At the bottom of a vertical insulating rod, Ø25, sits a fitting that two coil springs and a lever work on. Take the plane where the upper spring stands on it as datum. That spring is 41 mm inside and 50 mm outside, and pushes down with 280 to 460 N. The lower spring is 28 mm inside and 44 mm outside, 112 mm long as fitted and 132 mm free, and pushes up with 1990 to 2570 N.

The lower spring stands on a loose 4 mm washer over a cross-piece, 20 mm thick, whose middle is 134.4 mm below the datum. The cross-piece has a 12.2 mm hole and slides 5.9 mm up the fitting each time the breaker closes. Its rest position must be adjustable, and the spring must go in without a press. 900 a year, in a dry cabinet.

Everything lies on one axis, so this is a turned part, in C45, zinc plated.

A Ø55 collar, 8.4 mm thick, seats both springs. Above it, a Ø36 socket guides the upper spring and takes the rod in a 25.2 mm bore, 40 mm deep, glued and crossed by an 8 mm pin. The net lift is 2570 – 460 = 2110 N, and goes straight into the rod's end, which stands on the bore's floor: 2110/491 = 4.3 MPa. The pin works when the breaker opens and the fitting pulls the rod down. The upper spring's 460 N then gives 460/(2 × 50) = 4.6 MPa in shear; the cross-piece's blow on the nut comes on top, and at 100 MPa the pin carries 10 kN in all.

Below, a Ø25 guide, 98 mm long, keeps the lower spring from buckling. It ends 14 mm above the washer, which leaves 8 mm when the cross-piece has made its 5.9 mm.

A Ø12 shank then passes through the cross-piece, with M12 on its last 32 mm. A lock nut there sets the rest position. The shank stands 28 mm out below; with the spring still 20 mm longer, 8 mm shows, enough to start the nut by hand and draw the spring down.

The model, in build123d:

```python
"""Rod foot. z = 0 on the collar, which seats the opening spring above and the contact spring below. The nut on its M12 end sets the wipe."""

import math
from build123d import *

X, Y, Z = Vector(1, 0, 0), Vector(0, 1, 0), Vector(0, 0, 1)


def polar(radius, angle):
    return Vector(radius, 0).rotate(Axis.Z, angle)


CROSS_PIN = 8
FLOOR_Z = 990
DECK_T = 4
FLOOR_TOP = FLOOR_Z + DECK_T
CHANNEL_H = 70
POST_H = 420
POST_Z = FLOOR_TOP + CHANNEL_H
HEAD_Y = 183
HEAD_DOWN = 90
POLE_Z = POST_Z + POST_H + HEAD_DOWN
GUIDE_FLANGE = 5
BOTTLE_Y = 2 * GUIDE_FLANGE - HEAD_Y  # the moving end
STEM_OUT = 96
GAP = 20
EYE_OUT = 29
GUIDE_LINK = 40
STEM_ARM, ROD_ARM = 50, 72
LEVER_SWING = math.degrees(math.asin(GAP / 2 / STEM_ARM))  # to each side
EYE = Vector(BOTTLE_Y - STEM_OUT - EYE_OUT, POLE_Z)
LINK_END = EYE - X * GUIDE_LINK
PIVOT = LINK_END - polar(STEM_ARM, 90 + LEVER_SWING)
ROD_TOP = PIVOT + polar(ROD_ARM, 180 + LEVER_SWING)
ROD_Y = ROD_TOP.X
ROD_D = 25
ROD_SOCKET_D = 36
ROD_SOCKET = 40
PHASE_ARM = 100
JACK_SWING = 20
JACK_OPEN = 180 + JACK_SWING / 2
JACK = Vector(ROD_Y - polar(PHASE_ARM, JACK_OPEN).X, 825)
TRUNNION = JACK + polar(PHASE_ARM, JACK_OPEN)
TRUNNION_FLAT = 10
SEAT_T = 4
SHANK_D = 12
CONTACT_SPRING = (44, 8, 112, 132, 9)  # 1990 to 2570 N, which gives 2.4 to 3.2 kN at the contact
OPENING_SPRING = (50, 4.5, 118, 162, 7)  # 280 to 460 N, against 150 N of air pressure at the rod
COLLAR_Z = POST_Z - DECK_T - OPENING_SPRING[2]
ROD_FOOT = COLLAR_Z - TRUNNION.Y + TRUNNION_FLAT + 28


def at(point, z_dir=Z, x_dir=None):
    return Plane(point, x_dir or (Y if abs(z_dir.X) > 0.9 else X), z_dir).location


def outline(corners, plane=Plane.XY):
    """A polygon of corners (u, v) or (u, v, radius)."""
    with BuildSketch(plane) as shape:
        Polygon(*[corner[:2] for corner in corners], align=None)
        for radius in sorted({corner[2] for corner in corners if len(corner) > 2}):
            points = shape.vertices()
            fillet([min(points, key=lambda p: math.dist((p.X, p.Y), corner[:2])) for corner in corners if corner[2:] == (radius,)], radius)
    return shape.sketch


def drill(d, points, along=Z, depth=None):
    """Holes through all, or to a depth from the points."""
    with Locations(*[at(point, along) for point in points]):
        Hole(d / 2, depth)


def turn(corners):
    """A body of revolution about z from corners (radius, z) or (radius, z, rounding)."""
    revolve(outline(corners, Plane.XZ), Axis.Z)


def stepped(steps, start=0, edge=0.5):
    """A shaft along z from (diameter, length) steps, with both ends chamfered."""
    corners, z = [], start
    for d, length in steps:
        corners += [(d / 2, z), (d / 2, z + length)]
        z += length
    first, last = steps[0][0] / 2, steps[-1][0] / 2
    turn([(0, start), (first - edge, start), (first, start + edge), *corners[1:-1], (last, z - edge), (last - edge, z), (0, z)])


collar = COLLAR_Z - TRUNNION.Y - TRUNNION_FLAT - SEAT_T - CONTACT_SPRING[2]
guide = CONTACT_SPRING[2] - 14
with BuildPart() as piece:
    stepped([(SHANK_D, ROD_FOOT - collar - guide), (25, guide), (55, collar), (ROD_SOCKET_D, ROD_SOCKET)], -ROD_FOOT, 1)
    drill(ROD_D + 0.2, [(0, 0, ROD_SOCKET)], depth=ROD_SOCKET)
    drill(CROSS_PIN, [(0, 0, ROD_SOCKET / 2)], X)

result = piece.part
```
